Two battery packs slide by hand into a drone from the tail, onto a flat tray that carries their weight. This part guides them, stops them and keeps their front ends from lifting; a strap holds the rear. Datum: tray top, x forward from the aircraft's centre, mm.
- Packs: 200 x 64 x 91, 2.6 kg each, centred at y = ±32.5, front faces at x = 80.
- Allow 3 beside and above them for tolerance and swelling.
- A foam pad 20 x 126 x 5 goes between this part and the packs' front top edges.
- M3 threads in the tray at (-70, ±73) and (72, ±73).
- Square posts stand at (30, ±78), 8 wide.
- A plate closes the space 101.5 above the tray.
- The packs change several times a day. Ten a year.

Guides, stop and lip make one three-sided frame, which prints in nylon in one go and won't scrape the packs' wrapping.

The side walls are 2.5 mm thick and 30 mm high, 135 mm apart inside for 129 mm of packs, and 4 mm clear of the posts. Their rear ends are bevelled to lead the packs in. A 3 mm front wall stops them; two large windows lighten it.

The lip slopes 11 degrees, rising towards the tail. Over the packs it leaves 3 mm at the front and about 7 mm at its mouth, so the 5 mm pad lets a pack in freely and then wedges it down. The side walls climb to meet the lip and brace it. Its highest corner stays just under the plate. Four 3 mm feet take the screws, outside the packs' path.

The part in CadQuery (millimetres):

```python
"""Battery cradle. Guides the packs in; the pad under its sloping lip wedges their front ends down."""

import math
import cadquery as cq

M3_CLEAR = 3.4
PACK_SIZE, PACK_X, PACK_Y = (200, 64, 91), -20, 32.5
PACK_FRONT = PACK_X + PACK_SIZE[0] / 2
PACK_PLAY = 3  # beside and above each pack, for its tolerance and swelling
LIP_PAD, LIP_SLOPE = (20, 126, 5), 11
CRADLE_SCREWS = [(x, s * 73) for x in (-70, 72) for s in (1, -1)]
EAR_T = 3
SIDES = (1, -1)

front, side, top = PACK_FRONT, PACK_Y + PACK_SIZE[1] / 2 + PACK_PLAY, PACK_SIZE[2] + PACK_PLAY

# Front plate with a window before each pack
plate = (
    cq.Workplane("XY", origin=(front, 0, 0))
    .box(3, 2 * side + 5, top + 2, centered=(False, True, False))
)
windows = (
    cq.Workplane("YZ", origin=(front, 0, 0))
    .pushPoints([(s * 32.5, (16 + top - 14) / 2) for s in SIDES])
    .rect(45, top - 14 - 16)
    .extrude(3)
)

# Sloping lip
lip_length = LIP_PAD[0] + 2
lip = (
    cq.Workplane("XY")
    .box(lip_length, 2 * side + 5, 2.5, centered=(False, True, False))
    .translate((-lip_length, 0, 0))
    .rotate((0, 0, 0), (0, 1, 0), LIP_SLOPE)
    .translate((front, 0, top))
)

# Side wall with its flared entry, and the gusset that carries the lip
wall = (
    cq.Workplane("XY")
    .polyline([(-72, side), (front, side), (front, side + 2.5), (-78, side + 2.5), (-78, side + 1.2)])
    .close()
    .extrude(30)
)
gusset = (
    cq.Workplane("XZ", origin=(0, side + 2.5, 0))
    .polyline([(front, 30), (front - 26, 30), (front - 10, top + 3), (front, top + 1)])
    .close()
    .extrude(2.5)
)
cheek = wall.union(gusset)

# Screw ears
ear_in, ear_out = side + 2, 73 + 4
ears = (
    cq.Workplane("XY")
    .pushPoints([(x, math.copysign((ear_in + ear_out) / 2, y)) for x, y in CRADLE_SCREWS])
    .rect(10, ear_out - ear_in)
    .extrude(EAR_T)
)
screw_holes = cq.Workplane("XY").pushPoints(CRADLE_SCREWS).circle(M3_CLEAR / 2).extrude(EAR_T)

result = (
    plate.cut(windows)
    .union(lip)
    .union(cheek)
    .union(cheek.mirror("XZ"))
    .union(ears)
    .cut(screw_holes)
)
```
